- Carries the printed identity of a pluggable network module, on top of its metal housing.
- x runs rearward from the module's stop face, y from its middle, z up from its underside.
- Flat field: z 8.35 mm, between two grooves whose inner edges are at y ±4.85 mm and start at x 13.1 mm. At the rear a bevel starts at x 47.25 mm.
- In front, sheet-metal flaps bound the field in a V, from x 7.8 mm at the middle to x 12.0 mm at y ±5.95 mm.
- The module slides into a cage; nothing here may rise above z 8.55 mm.
- Case temperature 0 to 70 °C; handled by technicians.
- Quantity: 200,000 a year.

There is 0.2 mm of height to use. Self-adhesive polyester 0.1 mm thick takes half, so the label lies 0.1 mm below the shell's top and does not rub in the cage. Polyester also stands 70 °C and handling, where paper would scuff.

The outline fills the field without touching its edges. At 9.5 mm wide it stops 0.1 mm short of each groove; at x 47.1 mm it stops 0.15 mm before the bevel. The front runs to a point at x 9.2 mm, following the V with at least 1 mm to spare, which gains print area over a square end. Straight edges and plain corners let it be kiss-cut on a roll with a simple steel-rule die.

The part in CadQuery (millimetres):

```python
"""Label. x and y run as on the module; z = 0 is the label's underside, which lies on the field at the module's z 8.35 mm."""

import cadquery as cq

RAIL_X = 13.2
LABEL_TIP, LABEL_END, LABEL_W, LABEL_T = 9.2, 47.1, 9.5, 0.1

result = (
    cq.Workplane("XY")
    .polyline(
        [
            (LABEL_TIP, 0),
            (RAIL_X, LABEL_W / 2),
            (LABEL_END, LABEL_W / 2),
            (LABEL_END, -LABEL_W / 2),
            (RAIL_X, -LABEL_W / 2),
        ]
    )
    .close()
    .extrude(LABEL_T)
)
```
